- Job: a block against which a swinging arm clamps bundling tape and then cuts it.
- Datum: the arm's pivot on the mounting plate. r runs along the parked arm, t across it (the arm closes toward -t), and height up from the plate.
- Arm: two 3 mm pins at r = 80 and 89. The tape is 12 mm wide, centred 38.1 mm high.
- A soft pad, 6 x 14 x 8 mm thick, goes under the inner pin, its face at t = -2.
- Blade: 0.5 x 18 x 22 mm with a pointed end and two 3.1 mm holes on its middle line, 3 and 9 mm from its square end, standing midway between the pins. Its point must stay below the pad's face.
- Mounting plate: two screw holes at t = -19, r = 79 and 91.
- Push of 40 N on the pad at servo stall.
- Users change the tape here, so fingers must be kept off the blade.
- 20 a year.

Fingers come near this blade at every tape change, so the guard decides the shape. The blade lies against the pad's block, and a 3 mm wall stands on its other side. The gap between blade and wall is 7.25 mm, wide enough for the outer pin. The wall rises 1 mm above the pad's face, and the blade's point stays 0.5 mm below that face.

The wall alone doesn't keep fingers off the blade: the blade's point lies only 1.5 mm below the wall's top, where ISO 13857 asks for 20 mm behind a slot of this width, and the soft pad gives way on the other side. So a cap is asked of the tape head's designer, 20.5 × 25.5 mm and 22 mm deep inside, that slips over block, blade and wall from their free end with the arm swung open, and stays on while the tape is changed: a lug inside it, 1 mm high, clicks into the slot for the blade's screws. No tape may be changed without this cap. Under it, the foot runs forward to the wall's front edge, up to a height of 25.6 mm, where the cap's rim ends. If the foot stopped in line with the pad's block, a fingertip hooked under the rim would find a 9 mm opening, with the blade's edge 3.5 mm inside. The cap covers the pad too, so the new tape's end is stuck to the stalks that are to be tied; with the cap off and hands clear, the next cycle lays the tape over the pins, clamps it and cuts it.

The foot is a solid block, 20 × 25 mm up to a height of 25.6 mm and 20 × 16 mm from there to 28.6 mm, which lifts the blade to the tape. A stalled servo bends it at only about 0.7 MPa (40 N × 38 mm / 2083 mm³), and the pad's block above it at about 1 MPa (40 N × 9.5 mm / 395 mm³), so PA12 is enough. Sintering makes the narrow gap without tooling.

All screws cut their own threads in 2.3 mm pilots, 10 mm deep in the foot. A slot through the guard lets the blade's two screws in, so a dull blade can be changed with the block in place.

The model, in CadQuery:

```python
"""Tape anvil. Drawn from the arm's axis. The blade lies between the pad and a guard; a cap over all three keeps fingers off it while the tape is changed."""

import cadquery as cq

PILOT = 2.3  # for tapping screws 2.9
BAR = 15
HALF = BAR / 2
FRAME_FRONT = 47
POSTS_X = (FRAME_FRONT + HALF, 247.5, 309.5, 390.5)
RING_PLATE_X = POSTS_X[2] + HALF
RING_PLATE_T = 4
RING_X = 337
RING_W = 8
REEL_BOSS = 6.5
REEL_FLANGE = 1.6
TAPE_W = 12
CUTTER_PINS = (80, 89)
CUTTER_PIN = (3, 30)
ANVIL_R, ANVIL_BACK, ANVIL_PAD, ANVIL_FEET = (75, 95), -26, (6, 8, 14), [(79, -19), (91, -19)]  # along the parked arm, and across it


def block(x, y, z):
    """A box between two limits along each axis."""
    return cq.Workplane("XY", origin=(x[0], y[0], z[0])).box(x[1] - x[0], y[1] - y[0], z[1] - z[0], centered=False)


RING_PLATE_REAR = RING_PLATE_X + RING_PLATE_T
TAPE_Z = RING_X + RING_W + REEL_BOSS + REEL_FLANGE + TAPE_W / 2 - RING_PLATE_REAR
BLADE_T = 0.5
BLADE_L = 22
BLADE_W = 18
BLADE_SCREWS = (-3, 3)
BLADE_R, PAD_FACE = (sum(CUTTER_PINS) - BLADE_T) / 2, -CUTTER_PIN[0] / 2 - 0.5
BLADE_Y = PAD_FACE - 0.5 - (BLADE_L - 6)  # its point stays below the pad's face

(inner, outer), seat = ANVIL_R, PAD_FACE - ANVIL_PAD[1]
low, high = TAPE_Z - BLADE_W / 2 - 0.5, TAPE_Z + BLADE_W / 2 + 0.5
anvil = (
    block((inner, outer), (ANVIL_BACK, seat), (0, low))
    .union(block((inner, outer), (ANVIL_BACK, PAD_FACE + 1), (0, low - 3)))  # closes the cap's mouth, below the pins' ends
    .union(block((inner, BLADE_R), (ANVIL_BACK, seat), (low - 3, high)))
    .union(block((outer - 3, outer), (ANVIL_BACK, PAD_FACE + 1), (low - 3, high)))
)

screws_at = [(BLADE_Y + y, TAPE_Z) for y in BLADE_SCREWS]
blade_pilots = cq.Workplane("YZ", origin=(BLADE_R, 0, 0)).pushPoints(screws_at).circle(PILOT / 2).extrude(-7)
screw_slot = (
    cq.Workplane("YZ", origin=(outer, 0, 0))
    .center(BLADE_Y + sum(BLADE_SCREWS) / 2, TAPE_Z)
    .slot2D(BLADE_SCREWS[1] - BLADE_SCREWS[0] + 6.4, 6.4)
    .extrude(-3)
)  # the blade's screws go in here, and the cap's lug catches
feet_pilots = cq.Workplane("XY").pushPoints(ANVIL_FEET).circle(PILOT / 2).extrude(10)

result = anvil.cut(blade_pilots).cut(screw_slot).cut(feet_pilots)
```
